This is the right wall of a survey aircraft's box-shaped pod, and the wing stands on it. Sizes are in mm, aft of and below the wing's leading edge.

- Front frame: takes the wall's front edge in a rebate that starts 5 aft.
- Rear frame: 3 thick, ends 227 aft, with tabs at 46 to 66 and 135 to 165 below.
- Deck: 3 thick, its top 84 below, with a tab from 125 to 150 aft.
- Floor: its underside is 190 below, against the wall's inner face.
- Wing root: slopes from 12 aft, 5 below, to 34 aft, 26 below, then runs level to the rear.
- Wing fittings: 5 mm pegs at 45, 65, 180 and 200 aft, 35 below.
- Power socket: sits inside, its flange against the wall, with M3 screws 26 apart. Its plug, 16 long by 8 high, passes through the wall, centred 185 aft and 60 below.

Each fitting pulls up with as much as 50 N. Antennas inside must work through the wall. Ten a year.

A flat wall with many accurate openings suits laser-cut plywood: there is no tooling to pay for, it glues well and radio passes through it. I choose 1.5 mm. Two pegs share 50 N, so they press on the wood with 50 / (2 × 5 × 1.5) = 3.3 MPa.

The upper edge follows the wing's root, so downward loads go straight into the wall's edge and not through the fittings. The slope at its front also stops the wing from sliding forwards.

Slots for the tabs of deck and rear frame have 0.1 mm of play a side. They set the box square while the glue cures. The peg holes are 5.2 mm for the same reason.

The power plug gets an opening of 17 by 9 mm, 0.5 mm clear all round, and the socket two 3.4 mm screw holes. The screws locate the socket, and the plug does not rub on the thin wood.

CAD program (CadQuery, mm):

```python
"""Right side. It carries the power socket, at ARMING"""

import cadquery as cq

FIT = 0.1  # play a side round tabs and pegs
M3_CLEAR = 3.4
ROOT_BOTTOM = -26
ROOT_RAMP = (12, 34)
WING_BOLTS = [(55, -15), (190, -15)]
POD_Y = (-4, 227)
POD_TOP = -5
POD_BOTTOM = -190
POD_T = 1.5
FRAME_T = 12
FRAME_REBATE = 3
REAR_T = 3
REAR_TABS = [(-66, -46), (-165, -135)]
DECK_Z = -84
DECK_T = 3
DECK_TABS = [(125, 150)]
LUG_PEG = (5, 20, -35)  # a peg's diameter, pitch and height
XT60 = (16, 8, 24)
ARMING = (185, -60)
ARMING_SCREWS = 26
SIDE_Y = POD_Y[0] + FRAME_T - FRAME_REBATE
DECK_UNDER = DECK_Z - DECK_T


def patch(xs, ys, grow=0):
    """A rectangular block, POD_T thick, between two x and two y."""
    w, h = abs(xs[1] - xs[0]) + 2 * grow, abs(ys[1] - ys[0]) + 2 * grow
    return cq.Workplane("XY").center(sum(xs) / 2, sum(ys) / 2).rect(w, h).extrude(POD_T)


WING_SEAT = [(ROOT_RAMP[0], POD_TOP), (ROOT_RAMP[1], ROOT_BOTTOM), (POD_Y[1], ROOT_BOTTOM)]  # where wing and pod part


def side_outline():
    outline = (
        cq.Workplane("XY")
        .polyline([(SIDE_Y, POD_BOTTOM), (POD_Y[1], POD_BOTTOM), *WING_SEAT[::-1], (SIDE_Y, POD_TOP)])
        .close()
        .extrude(POD_T)
    )
    for zs in REAR_TABS:
        outline = outline.cut(patch((POD_Y[1] - REAR_T, POD_Y[1]), zs, grow=FIT))
    for ys in DECK_TABS:
        outline = outline.cut(patch(ys, (DECK_UNDER, DECK_Z), grow=FIT))
    pegs = [(y + s * LUG_PEG[1] / 2, LUG_PEG[2]) for y, _ in WING_BOLTS for s in (-1, 1)]
    holes = cq.Workplane("XY").pushPoints(pegs).circle(LUG_PEG[0] / 2 + FIT).extrude(POD_T)
    return outline.cut(holes)


socket = cq.Workplane("XY").center(*ARMING).rect(XT60[0] + 1, XT60[1] + 1).extrude(POD_T)
screws = (
    cq.Workplane("XY")
    .center(*ARMING)
    .pushPoints([(-ARMING_SCREWS / 2, 0), (ARMING_SCREWS / 2, 0)])
    .circle(M3_CLEAR / 2)
    .extrude(POD_T)
)

result = side_outline().cut(socket).cut(screws)
```
